A slewing drive's ring has 61 teeth (normal module 5, 5.2 degree helix, 307 mm over the tips, 292.8 mm at the roots) and must be turned by this shaft, which crosses it 174 mm from its axis, and held by it without a brake against 38.7 kN m. That is 253 kN along the shaft and 77 kN across. From the crossing point, tapered bearings of 40 mm bore stop against shoulders at 100.75 mm on both sides; on the motor side a 35 mm shaft seal runs from 146 to 153, and a 20 mm motor shaft with a 6 x 6 x 36 key, bringing up to 59 N m, reaches in to 119. The housing's room is 66 mm high and, on the side away from the ring, 9.5 mm wider, so that the shaft can pass the teeth on its way in; 3,000 a year, in grease.

With 253 kN to hold, the load must be shared, so the worm is an hourglass whose crest and root follow the wheel's curve. Six teeth bear at once.

It has one start. Its lead angle over the bearing teeth is about 5.5 degrees, so it locks while friction stays above 0.09. Greased steel gives only about 0.1 at rest, and less when shaken, so the hold is not yet assured: a greased drive must be loaded to 38.7 kN m and shaken before release, and if it creeps, the need to hold without a brake is missed and the worm's tail must be lengthened to take one, which has at most 38,700 / 61 = 634 N m to hold. The thread is 53.7 mm across at the waist, over a 39.5 mm core, and 60 mm at its ends, which clears the housing by 3 mm. The core is the weak section, with an estimated 780 MPa at full hold.

Tempered 42CrMo4 is turned and threaded, then nitrided for a hard skin. Its yield of 900 MPa has to be ordered and proved, as the standard assures only 650 in 60 mm bar. Nitriding needs no quench. Journals are ground and the thread is polished.

The shoulders behind the bearings are 52 mm across. The nose is 35 mm for the seal and ends at 160 mm. Its keyed socket is 46 mm deep; the last 6 mm are widened to 26.5 mm for the broach's chips.

CAD program (FreeCAD, mm):

```python
"""Worm. The groove is the track of one wheel tooth, which moves on by a pitch in each turn: six teeth bear at once, each along its height, at 300 MPa under the ring's rated 854 N m."""

import math
import FreeCAD as App
import Part
from FreeCAD import Vector

WORM_OFFSET = 174
LEAD_IN = 1
EDGE = 0.5
MODULE = 5
TEETH = 61
PRESSURE_ANGLE = 20
HELIX = 5.2
SHIFT = -0.1
TOOTH_PITCH = 360 / TEETH
WHEEL_R = TEETH * MODULE / (2 * math.cos(math.radians(HELIX)))
WHEEL_ROOT_R = WHEEL_R + (SHIFT - 1.25) * MODULE
WHEEL_TIP_D, TIP_CLEARANCE = 307, 0.75  # stub teeth, which leave the worm a thick core
CREST_R, GROOVE_FLOOR_R = WHEEL_ROOT_R + TIP_CLEARANCE, WHEEL_TIP_D / 2 + TIP_CLEARANCE  # the worm's crest and root are arcs about the slew axis
WORM_D, WORM_TURNS, THREAD_HALF, THREAD_ROUND, WORM_SHOULDER_D, CENTRE_DEPTH = 60, 8, 64, 1.5, 52, 5
WORM_NOSE_D, WORM_NOSE_END = 35, 160
SHAFT_D, SOCKET_DEPTH, SOCKET_RELIEF_D, SOCKET_RELIEF = 20, 46, 26.5, 6
KEY_W = 6
KEYWAY_TO = 12.8
END_X = 144
CONE_BORE = 40
BEARING_T = 35.25
JOURNAL_D = CONE_BORE + 0.016  # k6
SPIGOT = 7.5
SHIM_T = 0.5
CUP_X = END_X - SPIGOT - SHIM_T
CONE_X = CUP_X - BEARING_T


def polar(r, angle):
    return Vector(r * math.cos(math.radians(angle)), 0, r * math.sin(math.radians(angle)))


def section(corners):
    """Half section through corners (r, z)."""
    points = [Vector(r, 0, z) for r, z in corners]
    return Part.Face(Part.makePolygon(points + points[:1]))


def half_tooth(r):
    """Half the angle that an involute tooth of the wheel spans at radius r."""
    across = math.atan(math.tan(math.radians(PRESSURE_ANGLE)) / math.cos(math.radians(HELIX)))
    thick = math.pi * WHEEL_R / TEETH + 2 * SHIFT * MODULE * math.tan(across)
    slope = math.acos(WHEEL_R * math.cos(across) / r)
    return math.degrees(thick / (2 * WHEEL_R) + math.tan(across) - across - math.tan(slope) + slope)


WORM_TAIL = -CUP_X + 1


def worm_corners():
    """The turned shaft, from the tail to the nose."""
    r, shoulder, journal, nose = WORM_D / 2, WORM_SHOULDER_D / 2, JOURNAL_D / 2, WORM_NOSE_D / 2
    middle = [(r, THREAD_HALF), (shoulder, THREAD_HALF + 3 * (r - shoulder)), (shoulder, CONE_X - EDGE), (shoulder - EDGE, CONE_X), (journal, CONE_X)]
    return [(journal - LEAD_IN, WORM_TAIL), (journal, WORM_TAIL + LEAD_IN), *[(r, -z) for r, z in reversed(middle)], *middle,
            (journal, CUP_X - LEAD_IN), (nose, CUP_X + 1.5), (nose, WORM_NOSE_END - 2), (nose - LEAD_IN, WORM_NOSE_END)]


def flank_points(side):
    """Points along one flank and the round that leads it into the groove's floor."""
    radii = (CREST_R - 1, (CREST_R + GROOVE_FLOOR_R) / 2, GROOVE_FLOOR_R)
    start, middle, end = [polar(r, 180 + side * half_tooth(r)) for r in radii]
    flank = Part.Circle(start, middle, end)
    centre, radius = flank.Center, flank.Radius
    # the round's centre is THREAD_ROUND inside both the flank and the floor
    a, b, d = GROOVE_FLOOR_R - THREAD_ROUND, radius - THREAD_ROUND, centre.Length
    turn = math.acos((a ** 2 + d ** 2 - b ** 2) / (2 * a * d))
    angle = math.degrees(math.atan2(centre.z, centre.x) + side * turn)
    round_centre = polar(a, angle)
    to_floor = polar(1, angle)
    to_flank = (round_centre - centre) * (1 / b)
    between = to_floor + to_flank
    return [start, middle, round_centre + to_flank * THREAD_ROUND,
            round_centre + between * (THREAD_ROUND / between.Length), polar(GROOVE_FLOOR_R, angle)]


def tooth_space():
    """Section of the worm's groove: a wheel tooth with its backlash and tip clearance, about the slew axis."""
    left, right = flank_points(1), flank_points(-1)
    curves = [
        Part.Arc(*left[:3]),
        Part.Arc(*left[2:]),
        Part.Arc(left[4], polar(GROOVE_FLOOR_R, 180), right[4]),
        Part.Arc(right[4], right[3], right[2]),
        Part.Arc(right[2], right[1], right[0]),
        Part.LineSegment(right[0], left[0]),
    ]
    return Part.Wire([c.toShape() for c in curves])


def groove_place(t):
    """Place of the groove's section after t turns of the worm."""
    worm_turn = App.Placement(Vector(), App.Rotation(Vector(0, 0, 1), 360 * t))
    wheel_turn = App.Placement(Vector(WORM_OFFSET, 0, 0), App.Rotation(Vector(0, 1, 0), TOOTH_PITCH * t))
    return worm_turn * wheel_turn


floor, space, sections = WORM_NOSE_END - SOCKET_DEPTH, tooth_space(), 16
worm = section([(0, WORM_TAIL + CENTRE_DEPTH), (CENTRE_DEPTH * math.tan(math.radians(30)), WORM_TAIL), *worm_corners(), (0, WORM_NOSE_END)]).revolve(Vector(), Vector(0, 0, 1), 360)
worm = worm.cut(Part.makeTorus(WORM_OFFSET, CREST_R))
for start in range(-WORM_TURNS // 2, WORM_TURNS // 2):
    turns = [start + k / sections for k in range(sections + 1)]
    groove = Part.makeLoft([space.transformed(groove_place(t).toMatrix()) for t in turns], True, False, False, 8)
    worm = worm.cut(groove)

# keyed socket, with room for the broach's chips
r, relief = SHAFT_D / 2, SOCKET_RELIEF_D / 2
socket = section([(0, floor), (relief, floor), (relief, floor + SOCKET_RELIEF), (r, floor + SOCKET_RELIEF), (r, WORM_NOSE_END - LEAD_IN), (r + LEAD_IN, WORM_NOSE_END), (0, WORM_NOSE_END)]).revolve(Vector(), Vector(0, 0, 1), 360)
worm = worm.cut(socket)
worm = worm.cut(Part.makeBox(KEYWAY_TO, KEY_W, SOCKET_DEPTH, Vector(0, -KEY_W / 2, floor + SOCKET_RELIEF / 2)))

result = worm
Part.show(result)
```
